Each side of our welding robot gets a pocket for a fork-truck tine. Please design the piece that ties the pocket to the cast base; 600 a year, one per side.

Datum: the midpoint between two M10 threads, 192 apart, in raised pads on the base. Outward of that line by 87 runs the straight edge of the pocket's bent channel, 324 long and 4 thick, with its underside level with the pads' tops. Inward, the base's round wall has a radius of 172; its centre lies 172 inward of the screw line and 22 to one side. On the robot's other side, that 22 falls the other way.

A robot of 250 kg hangs on two pockets; double it for bumps, so 2.5 kN each, upward. A tine 120 wide may bear as far as 99 outside the screw line. The piece lives outdoors in transit.

The lift acts 99 mm outside the screws, so this is a bending job: 2.5 kN × 99 = 247 N m. I take S355 plate, 10 thick. At its weakest, across the two screw holes, 2 × 38 mm of width is left, with a section modulus of 1,267 mm³. That gives 195 MPa against a yield of 355; a 6 mm plate would see 540 and bend.

The body is a plain strip, 324 long and 77 deep, whose outer edge butts against the channel for a straight weld. Two ears run on from it to the screws, 12 past their centres. They taper from 80 wide to 18, because the inner corner of a square ear would run into the round wall. The outline is symmetrical, so one piece fits both sides although the wall's centre is offset.

Flat plate with two 11 mm holes is laser work without tooling. Powder coat goes on after welding.

CAD program (CadQuery, mm):

```python
"""Fork foot. Welded to the channel's short leg, as a brake can't fold two long ones.

The origin is on the underside, at the middle of the channel's outer face: 163 outward of the midpoint between the screws.
y runs inward to the base, z up."""

import cadquery as cq

CLEAR = {3: 3.4, 4: 4.5, 5: 5.5, 6: 6.6, 8: 9, 10: 11, 12: 13, 14: 15.5}

FORK_L = 324
FORK_Y = 335
FORK_EARS, FORK_EAR_Y, FORK_SEAM, FORK_FOOT_T = (-96, 96), 172, 76, 10

ear = FORK_Y - FORK_EAR_Y

plate = (
    cq.Workplane("XY", origin=(0, FORK_SEAM, 0))
    .box(FORK_L, ear - 10 - FORK_SEAM, FORK_FOOT_T, centered=(True, False, False))
    .edges("|Z and >Y")
    .fillet(10)
)
lug = (
    cq.Workplane("XY")
    .polyline([(-40, ear - 12), (40, ear - 12), (9, ear + 12), (-9, ear + 12)])
    .close()
    .extrude(FORK_FOOT_T)
    .edges("|Z and >Y")
    .fillet(12)
)
for x in FORK_EARS:
    plate = plate.union(lug.translate((x, 0, 0)))

result = (
    plate.faces(">Z")
    .workplane(origin=(0, 0, FORK_FOOT_T))
    .pushPoints([(x, ear) for x in FORK_EARS])
    .hole(CLEAR[10])
)
```
